- Slides on a fixed vertical column and keeps a lifting carriage upright; travel 250 mm.
- Datum: the column's axis, z = 0 at the part's lower end.
- Column: 40 diameter.
- Two acetal liners, one pressed into each end: 48.08 diameter, 16 long, with a 4 mm flange outside. Each has a groove 4 wide and 45 in diameter, 8 mm from the flange, for an M3 set screw.
- An 8 mm steel plate of the carriage is welded round the part, at z = 20 to 28.
- Carriage tubes leave 35 mm of radius; the column allows 200 mm of length, besides the liners' flanges.
- Load: a tilting moment of 132 N m.
- Indoors, unlubricated. Two a year.

Length is what resists tilting. At 200 mm the liners' centres, flanges included, are 188 mm apart, so 132 N m becomes about 700 N on each.

The sleeve is turned from thick mild steel tube, 55 outside and 47 inside. Bending gives 132,000 / 7,600 mm³ = 17 MPa. The 4 mm wall is there for what has to be cut into it: seats of 48 mm, which still leave 3.5 mm for the set screws' threads.

Each seat is 17 deep for a 16 mm liner, so the flange seats before the liner bottoms. A 0.5 mm lead-in starts the press. The lower seat ends 3 mm short of the welded plate, which keeps the weld off the thinned wall.

The two M3 holes are on one side, 8 mm from each end, in line with the grooves.

CAD program (CadQuery, mm):

```python
"""Guide sleeve. The origin is at its middle, so the brief's z = 0, the lower end, is z = -100 here."""

import cadquery as cq

BREAK = 0.5  # lead-in chamfer
GUIDE_SLEEVE_D, GUIDE_SLEEVE_BORE, GUIDE_SLEEVE_L, GUIDE_SLEEVE_WALL = 55, 48, 200, 4
LINER_L = 16
LINER_SCREW = 3
LINER_SCREW_PITCH = GUIDE_SLEEVE_L - LINER_L

sleeve = (
    cq.Workplane("XY")
    .cylinder(GUIDE_SLEEVE_L, GUIDE_SLEEVE_D / 2)
    .faces(">Z")
    .workplane()
    .hole(GUIDE_SLEEVE_D - 2 * GUIDE_SLEEVE_WALL)
)
for end in (">Z", "<Z"):
    sleeve = (
        sleeve.faces(end)
        .workplane()
        .cskHole(GUIDE_SLEEVE_BORE, GUIDE_SLEEVE_BORE + 2 * BREAK, 90, depth=LINER_L + 1)
    )

screw_holes = (
    cq.Workplane("XZ")
    .rarray(1, LINER_SCREW_PITCH, 1, 2)
    .circle(LINER_SCREW / 2)
    .extrude(-GUIDE_SLEEVE_D)
)

result = sleeve.cut(screw_holes)
```
